The upper front of a truck's lift-off hood, at chest height, with a touch display in it. Only 100 a year are built, so tooling must stay cheap.

Sizes are in mm, from the centre line, the nose's flat front, and the point where the two slopes of the nose cover's upper edge would meet.

- That edge forms a shallow V, rounded 900 at its point and 46 higher at 334 to each side. Leave a joint of about 5.
- Side covers meet it 346 from the centre on both sides, and are bonded on.
- A lid lies on its top. Its underside starts 216 back, at height 376, and climbs 1 in 9 toward the rear. It needs a strip to be bonded to.
- Display bezel: 246 wide, from 142 to 346 up; its lower edge dips to 134 in the middle.
- Grip with lock: 34 x 104, centred 80 up.
- An oval grommet, 24 x 16, for a thin cable: 270 right, 145 back, near the top.
- No sharp edges toward people.

A shell almost 700 mm wide would need a large injection mould, which 100 a year can't pay for. Vacuum forming needs one simple tool, so the brow is ABS, formed and then trimmed on a router, with a 4 mm skin.

The shape has to leave its tool. It is pulled forward and upward, 34 degrees above level, so neither the upright front nor the flat top holds it back. The front turns into the top through a large radius, 166 mm in the middle and about 200 at the sides, where the face also sets back about 19 mm. That leaves no hard edge between them.

All openings are cut along the same pull, so the router needs only one clamping. The windows for display and grip are 8 to 10 mm narrower than what covers them, which hides their edges. The width is 691.7 mm, a 0.15 mm glue gap on each side. The top runs about 37 mm under the lid for its bond. It is level and the lid climbs, so the gap between them opens from nothing to 4.1 mm. That takes a gap-filling adhesive, a two-part methacrylate of a grade for such gaps; a solvent cement would not fill it.

The lower edge is where a hand meets the skin. The flat cut square to the pull meets the upright front at 34 degrees, so it must stay clear of the V. 12 mm higher, it would thin the skin to 0.3 mm in the middle, just under the grip. At BROW_LOW = 1113 it climbs 5.9 mm through the skin and at the inside is still under the V, by 3.9 mm in the middle and about 1 mm at the ends, where the face sets back. So the V is routed through the full 4 mm. That leaves a corner of 124 degrees outside and one of 56 inside. Both are broken by 0.3 mm with a scraper after routing, which the model doesn't show.

CAD program (build123d, mm):

```python
"""Brow. As it lies on its tool: turned 56 degrees about x, so that its pull points up.

Before that turn x runs right, y back and z up. The nose's flat front is at y = 20, and the brief's zero height at z = 1112.
"""

from functools import cache
from math import cos, radians, sin
from build123d import *

NOSE_Y = 20
SEAM_X = 430
SKIN = 4  # formed ABS
NOSE_TOP = 1222
NOSE_EDGE = [(0, 1112, 900), (334, 1158), (352, 1200), (SEAM_X, NOSE_TOP)]
BROW_HALF, BROW_LOW, BROW_TOP, BROW_BACK, BROW_PULL = 346, 1113, 1488, 270, 34  # the flat cut starts low enough for the V to pass through the full skin
BROW_STEP = 30  # between rows of (set-back, corner radius), from the middle outward
BROW_ROWS = [(0, 166), (0, 166), (0, 166), (0, 166), (0, 167), (1, 175), (1, 191), (2, 198), (3, 200), (5, 200), (8, 200), (14, 199), (24, 197)]
BEZEL_W = 246
BEZEL_LOW = 1254
BEZEL_HIGH = 1458
LATCH_W = 34
LATCH_H = 104
LATCH_Z = 1192
PENDANT_HOLE = (270, 165, 1480)


def side(x):
    """A plane along the truck: (y, z), looking from +x."""
    return Plane.YZ.offset(x)


def outline(corners, on=Plane.XY):
    """A sketch through corners (u, v) or (u, v, radius)."""
    with BuildSketch(on) as sketch:
        with BuildLine():
            Polyline([c[:2] for c in corners], close=True)
        make_face()
        for u, v, r in (c for c in corners if len(c) > 2):
            fillet(sketch.vertices().sort_by_distance((u, v))[0], r)
    return sketch.sketch


def rect(u0, u1, v0, v1, r=0, on=Plane.XY):
    return outline([(u, v, r) if r else (u, v) for u, v in ((u0, v0), (u1, v0), (u1, v1), (u0, v1))], on)


def both_sides(half):
    """The corners of a symmetric outline from those of its +u half."""
    return [*half, *[(-c[0], *c[1:]) for c in reversed(half) if c[0]]]


def cut(sketch, depth=None):
    """Cuts a sketch through all, or to a depth along its normal."""
    extrude(sketch, depth or 4000, both=not depth, mode=Mode.SUBTRACT)


def brow_section(x, back, radius, wall, spare):
    low, rear = NOSE_EDGE[0][1] - spare, BROW_BACK + 8 * spare
    return outline([(NOSE_Y + back + wall, low), (NOSE_Y + back + wall, BROW_TOP - wall, radius - wall), (rear, BROW_TOP - wall), (rear, low)], side(x))


@cache
def brow_form(wall, spare):
    """The body of the brow, with the pod for the display in its middle."""
    last = len(BROW_ROWS) - 1
    with BuildPart() as p:
        loft([brow_section(k * BROW_STEP, *BROW_ROWS[abs(k)], wall, spare) for k in range(-last, last + 1)])
    return p.part


def on_brow(point):
    """A plane square to the way the brow leaves its tool."""
    return Plane(point, x_dir=(1, 0, 0), z_dir=(0, -cos(radians(BROW_PULL)), sin(radians(BROW_PULL))))


def brow_trims():
    """What the router takes out of the brow along its pull: under the V, the pendant's cable hole, the display's window, the latch's."""
    short, (_, low, r), (x, z) = cos(radians(BROW_PULL)), *NOSE_EDGE[:2]
    wide = BROW_HALF + 20
    return [outline(both_sides([(0, 0, r / short), (wide, (z - low) * wide / x * short), (wide, 50), (wide + 20, 50), (wide + 20, -30)]), on_brow((0, NOSE_Y, low + 5))),
            rect(-12, 12, -8, 8, 6, on_brow(PENDANT_HOLE)),
            rect(5 - BEZEL_W / 2, BEZEL_W / 2 - 5, 0, BEZEL_HIGH - BEZEL_LOW - 16, 10, on_brow((0, NOSE_Y, BEZEL_LOW + 5))),
            rect(-LATCH_W / 2 + 4, LATCH_W / 2 - 4, (4 - LATCH_H / 2) * short, (LATCH_H / 2 - 4) * short, 5, on_brow((0, NOSE_Y, LATCH_Z)))]


ON_TOOL = Rot(BROW_PULL - 90, 0, 0)

with BuildPart() as p:
    add(ON_TOOL * brow_form(0, 20))
    add(ON_TOOL * brow_form(SKIN, 30), mode=Mode.SUBTRACT)
    extrude(ON_TOOL * rect(0.15 - BROW_HALF, BROW_HALF - 0.15, -20, 500, on=on_brow((0, NOSE_Y, BROW_LOW))), 200, mode=Mode.INTERSECT)
    for trim in brow_trims():
        cut(ON_TOOL * trim)

result = p.part  # the lower edge's corners are then broken by 0.3 with a scraper, which isn't drawn
```
